A bought 80 mm planetary gearbox hangs from a 6 mm mounting plate inside a chain case, and its shaft is too long for the case. Design the piece between gearbox and plate.

Measure from the plate's gearbox side. The case's cover is 31.8 mm away, on the far side of the plate. The gearbox shaft ends 40 mm from the gearbox's face. That face has a pilot, 59.9 across and 3 high, and four M6 threads, 12 deep, on 70 mm, at 45 degrees and every 90. Countersunk M6 x 25 screws come through the plate. A pinion hub, 45 mm across, turns inside the piece.

The piece sits in an opening that allows 92 mm across over the gearbox's adjusting travel. The chain pulls up to 2.4 kN sideways, and the gearbox gives 72 N m. Ten a year.

Without a spacer the shaft would end 8.2 mm beyond the cover's inner face. A ring 10 mm long sets the gearbox back and leaves 1.8 mm. The M6 x 25 screws then pass 16 mm of plate and ring, and still hold 9 mm in the gearbox.

The bore is 60 mm. It fits over the gearbox's pilot and leaves 7.5 mm round the turning pinion hub. The outside is 84 mm: a little more than the gearbox, for a full bearing face, and at least 4 mm clear of the opening over the whole travel.

The chain's pull and the torque pass through as clamping friction, so the two faces matter most. The ring is turned from hollow 6061 bar, parted off and faced. Its four 6.6 mm holes are drilled in a jig, and the edges have 0.5 mm chamfers.

The model, in OpenSCAD:

```openscad
// Gearbox spacer: z = 0 is its face on the gearbox, and z = 10 its face on the plate, from which the brief measures.

$fn = 192;

LEAD_IN = 0.5;
CLEAR = 6.6;  // M6
REDUCER_PILOT = 60;
REDUCER_PCD = 70;
REDUCER_SPACER = [84, 10];
DIAGONALS = [45 : 90 : 315];

eps = 0.01;
d = REDUCER_SPACER[0];
length = REDUCER_SPACER[1];

// Half the section of a ring, with its four corners chamfered.
module ring(outer, inner, low, high, c) {
    polygon([
        [inner / 2 + c, low], [outer / 2 - c, low],
        [outer / 2, low + c], [outer / 2, high - c],
        [outer / 2 - c, high], [inner / 2 + c, high],
        [inner / 2, high - c], [inner / 2, low + c]
    ]);
}

module holes() {
    for (a = DIAGONALS)
        rotate([0, 0, a])
            translate([REDUCER_PCD / 2, 0, -eps])
                cylinder(d = CLEAR, h = length + 2 * eps);
}

difference() {
    rotate_extrude()
        ring(d, REDUCER_PILOT, 0, length, LEAD_IN);
    holes();
}
```
